This is the last gear in a toy robot's wheel drive, fixed on the wheel's axle. Positions run along the axle from the face of its collar toward its short end.

- Axle: steel, 2 mm, knurled where the gear sits. The gear goes on from the short end and must not slip.
- Driving pinion: 10 teeth, module 0.3, 20 degrees, profile shift +0.4, addendum 0.95 and dedendum 1.3 modules. Its axis is 6.15 mm away, and its teeth run from 1.5 to 4.2 mm.
- Reduction in this stage: 3.1 to 1.
- A larger gear on the pinion's shaft, 10 mm across, begins at 4.2 mm and must not be touched.
- Torque on the axle: up to 12 mN m, both ways.
- Grease at assembly only; it should run quietly.
- 200,000 a year.

A ratio of 3.1 with a 10-tooth pinion gives 31 teeth. The centre distance is then 0.3 × 41/2 = 6.15 mm, so the gear takes a profile shift of -0.4 to balance the pinion's +0.4. Tips clear roots by 0.075 mm.

Acetal runs quietly with little grease, and moulding forms teeth and bore in one shot. At 12 mN m the tooth force is 12/4.65 = 2.6 N.

The teeth are 1.8 mm wide. They start at 1.35 mm, just beyond the pinion's end, and stop at 3.15 mm, so 1.65 mm engages. The flat face stays 1.05 mm away from the larger gear, which leaves room for a gate scar there.

A 4.6 mm hub carries on to the collar. It makes the press fit 2.85 mm long instead of 1.5, with the chamfer already taken off in both cases, and gives the gear a definite stop. The bore is 1.96 mm, 0.04 mm under the axle, and the knurl bites into it. A 0.3 mm chamfer at the hub's end starts it straight.

CAD program (CadQuery, mm):

```python
"""Axle gear. It is pressed on from the axle's short end, up to the collar.

Its flat face is z = 0 and its hub meets the collar at z = 3.15, so z is 3.15 less the brief's position.
"""

import math
import cadquery as cq

TIGHT = 0.04
LEAD = 0.3  # chamfer in the mouth of the bore
AXLE_D = 2
COLLAR_T = 0.7
MODULE, SHIFT, BACKLASH = 0.3, 0.4, 0.05
AXLE_TEETH = 31
WHEEL_TOOTH = (1.05, 1.2)
GEAR_END = 3.15
AXLE_GEAR_AT = -0.7  # the flat face, measured like GEAR_END from the gearbox's seam toward the collar; its gate scar passes over the larger gear's teeth


def polar(r, degrees):
    return r * math.cos(math.radians(degrees)), r * math.sin(math.radians(degrees))


def involute(angle):
    return math.tan(angle) - angle


def half_tooth(teeth, shift, radius):
    """Half the angle that a tooth covers at that radius, in radians."""
    pressure, pitch = math.radians(20), MODULE * teeth / 2
    base = pitch * math.cos(pressure)
    thick = MODULE * (math.pi / 2 + 2 * shift * math.tan(pressure)) - BACKLASH / 2
    return thick / (2 * pitch) + involute(pressure) - involute(math.acos(base / max(radius, base)))


def gear_outline(teeth, pinion, tooth):
    """Involute teeth. A pinion has a tooth on its x axis, a wheel a gap."""
    shift, pitch = SHIFT if pinion else -SHIFT, MODULE * teeth / 2
    tip, root = pitch + MODULE * (shift + tooth[0]), pitch + MODULE * (shift - tooth[1])
    start = max(root + 0.05, pitch * math.cos(math.radians(20)))
    radii = [root, start, (start + tip) / 2, tip]
    outline = cq.Workplane("XY")
    for k in range(teeth):
        middle = 360 * (k + (0 if pinion else 0.5)) / teeth
        rise, fall = ([polar(r, middle + s * math.degrees(half_tooth(teeth, shift, r))) for r in radii]
                      for s in (-1, 1))
        outline = outline.lineTo(*rise[0]) if k else outline.moveTo(*rise[0])
        outline = (
            outline.lineTo(*rise[1])
            .threePointArc(rise[2], rise[3])
            .lineTo(*fall[3])
            .threePointArc(fall[2], fall[1])
            .lineTo(*fall[0])
        )
    return outline.close()


length = GEAR_END - COLLAR_T - AXLE_GEAR_AT
hub = cq.Workplane("XY").circle(2.3).extrude(length)

result = (
    gear_outline(AXLE_TEETH, False, WHEEL_TOOTH)
    .extrude(1.8)
    .union(hub)
    .faces(">Z")
    .workplane(origin=(0, 0, length))
    .hole(AXLE_D - TIGHT)
    .faces(">Z")
    .edges(cq.selectors.RadiusNthSelector(0))
    .chamfer(LEAD)
)
```
